The nozzle picks up an M3 pan-head screw by vacuum, 0.6 bar below the room, and guides the bit onto it. Heights are from its tip.

- Screw head: 5.6 mm across, 2.4 high. The feeder may offer it 0.5 mm off centre.
- Bit: 5.94 mm shank down to 45 mm, then 3 mm. In work it plunges up to 21 mm deeper.
- A bought guide bush, 6 x 8 x 10, sits at the top and is the only seal.
- The arm that carries the nozzle has its underside at 48 mm, a 13 mm bore 8.5 deep, and an M3 set screw at 53 mm.
- An M5 elbow for the vacuum enters sideways at 39 mm; its gasket is 8 mm across.
- At the feeder, a hub stands 9.5 mm from the nozzle's axis and 4 mm above the screw's seat.

It presses on the work with about 7 N, once for every screw. 400 a year, plus spares.

Apart from the vacuum port and two flats everything is round, so this is a turned part. I choose 303 stainless, which cuts cleanly and does not rust in the hand.

The pocket is 5.7 mm wide and 3 deep, so the head sits inside. Its mouth opens to 6.9 mm and catches a screw 0.65 mm off centre. Behind it a 4 mm throat passes the bit but not the head. The vacuum acts on that area: 0.06 N/mm² x 12.6 mm² = 0.75 N, for a screw of about a gram.

Above the throat a 6.8 mm chamber begins at 19 mm. The plunging shank stops at 24 mm, so it never touches bottom.

The tip is 10 mm across, clear of the feeder's hub. The body is 16 mm, with two milled flats 9.3 mm wide, one for the elbow's gasket. The 12.97 mm neck and the bush's seat are cut in one chucking, so bit and arm share an axis. A shallow groove takes the set screw's point.

CAD program (build123d, mm):

```python
"""Nozzle. Vacuum enters at the side and holds the screw's head in the pocket at the tip. The long, narrow gap between bit and bush shuts the chamber."""

import math
from functools import cache
from typing import NamedTuple
from build123d import *

ARM_Z = 279
ARM_T = 10
TIP_Z, TIP_D, NOZZLE_D, NOZZLE_BODY, NECK_D, NECK_L = 231, 10, 16, 30, 13, 8.3
NECK_GROOVE_W, NECK_GROOVE_DEPTH = 3, 0.3  # for the set screw's point
NOZZLE_L = ARM_Z + NECK_L - TIP_Z
POCKET_D, POCKET_L, POCKET_LEAD, THROAT_D, CHAMBER_D, CHAMBER_Z = 5.7, 3, 0.6, 4, 6.8, 19  # for M3 pan heads
BUSH_D = 8
BUSH_L = 10
PORT_Z = 39
PORT_FLAT = 6.5
TAP_DRILL = {3: 2.5, 4: 3.3, 5: 4.2, 6: 5, 8: 6.8}
DRILL_POINT = 118
LEAD_IN = 0.5
DOWEL_DRIFT = 0.5  # a slotted hole is drawn out by this much each way; this part has none
LEFT = (-1, 0, 0)
SIDES = (-1, 1)


class Bore(NamedTuple):
    """A hole that enters at a point. A blind one ends in the drill's point, beyond depth. slot: the way in which it is drawn out."""
    at: tuple
    along: tuple
    d: float
    depth: float
    blind: bool = False
    thread: int = 0
    thread_depth: float = 0
    sink: float = 0
    seat_d: float = 0
    seat_depth: float = 0
    reamed: bool = False
    slot: tuple = None

    def place(self, down=0):
        return Location(Plane(origin=Vector(self.at) + Vector(self.along) * down, x_dir=self.slot, z_dir=-Vector(self.along)))


def plain(d, depth, along, points, **more):
    return [Bore(tuple(p), tuple(along), d, depth, **more) for p in points]


def tapped(m, depth, along, points):
    return plain(TAP_DRILL[m], depth, along, points, thread=m, thread_depth=depth)


@cache
def cutter(d, depth, blind, thread, thread_depth, sink, seat_d, seat_depth, reamed, slot):
    """The room that one hole takes, below z = 0."""
    r = d / 2
    wall = [(r, 0)]
    if thread:
        wall = [(thread / 2, 0), (thread / 2, -thread_depth), (r, -thread_depth)][:3 if blind else 2]
    elif sink:
        wall = [(sink / 2, 0), (r, r - sink / 2)]
    elif seat_d:
        wall = [(seat_d / 2, 0), (seat_d / 2, -seat_depth), (r, -seat_depth)]
    if blind or not thread:
        wall.append((r, -depth))
    with BuildPart() as room:
        with BuildSketch(Plane.XZ):
            Polygon((0, 0), *wall, (0, -depth - blind * r / math.tan(math.radians(DRILL_POINT / 2))), align=None)
        revolve(axis=Axis.Z)
        if slot:
            with BuildSketch():
                SlotCenterToCenter(2 * DOWEL_DRIFT, sink)
            extrude(amount=-LEAD_IN, taper=45)
            with BuildSketch():
                SlotCenterToCenter(2 * DOWEL_DRIFT, d)
            extrude(amount=-depth)
    return room.part


def drill(bores):
    """Cuts the holes into the piece that is being built."""
    for kind in dict.fromkeys(bore[2:] for bore in bores):
        room = cutter(*kind)
        with Locations(*[bore.place() for bore in bores if bore[2:] == kind]):
            add(room, mode=Mode.SUBTRACT)


def strip(u0, u1, v0, v1, mode=Mode.ADD):
    """A rectangle between its edges, in the sketch that is being drawn."""
    with Locations(((u0 + u1) / 2, (v0 + v1) / 2)):
        Rectangle(abs(u1 - u0), abs(v1 - v0), mode=mode)


def block(x0, x1, y0, y1, z0, z1, mode=Mode.ADD):
    """A box between its faces, in the piece that is being built."""
    with Locations(((x0 + x1) / 2, (y0 + y1) / 2, (z0 + z1) / 2)):
        Box(abs(x1 - x0), abs(y1 - y0), abs(z1 - z0), mode=mode)


NECK_FIT, NECK_Z, BUSH_Z = NECK_D - 0.03, NOZZLE_L - NECK_L, NOZZLE_L - BUSH_L
NECK_GROOVE_D, NECK_GROOVE_Z = NECK_FIT - 2 * NECK_GROOVE_DEPTH, NECK_Z + (ARM_T - NECK_GROOVE_W) / 2
PORT = tapped(5, PORT_FLAT - 2, LEFT, [(PORT_FLAT, 0, PORT_Z)])
CHAMBER_CONE = (CHAMBER_D - THROAT_D) / 2 / math.tan(math.radians(DRILL_POINT / 2))
NOZZLE_OUTSIDE = [(TIP_D / 2 - 0.5, 0), (TIP_D / 2, 0.5), (TIP_D / 2, NOZZLE_BODY - (NOZZLE_D - TIP_D) / 2), (NOZZLE_D / 2, NOZZLE_BODY), (NOZZLE_D / 2, NECK_Z), (NECK_FIT / 2, NECK_Z),
                  (NECK_FIT / 2, NOZZLE_L - 0.5), (NECK_FIT / 2 - 0.5, NOZZLE_L)]
BUSH_SEAT = [(BUSH_D / 2 + 0.35, NOZZLE_L), (BUSH_D / 2, NOZZLE_L - 1), (BUSH_D / 2, BUSH_Z)]  # H7, with a lead-in of 20 degrees

inside = [*BUSH_SEAT, (CHAMBER_D / 2, BUSH_Z), (CHAMBER_D / 2, CHAMBER_Z), (THROAT_D / 2, CHAMBER_Z - CHAMBER_CONE),
          (THROAT_D / 2, POCKET_L), (POCKET_D / 2, POCKET_L), (POCKET_D / 2, POCKET_LEAD), (POCKET_D / 2 + POCKET_LEAD, 0)]
with BuildPart() as nozzle:
    with BuildSketch(Plane.XZ):
        Polygon(*NOZZLE_OUTSIDE, *inside, align=None)
        strip(NECK_GROOVE_D / 2, NECK_D, NECK_GROOVE_Z, NECK_GROOVE_Z + NECK_GROOVE_W, Mode.SUBTRACT)
    revolve(axis=Axis.Z)
    for side in SIDES:
        block(side * PORT_FLAT, side * NOZZLE_D, -NOZZLE_D, NOZZLE_D, 0, NOZZLE_L, Mode.SUBTRACT)
    drill(PORT)

result = nozzle.part
```
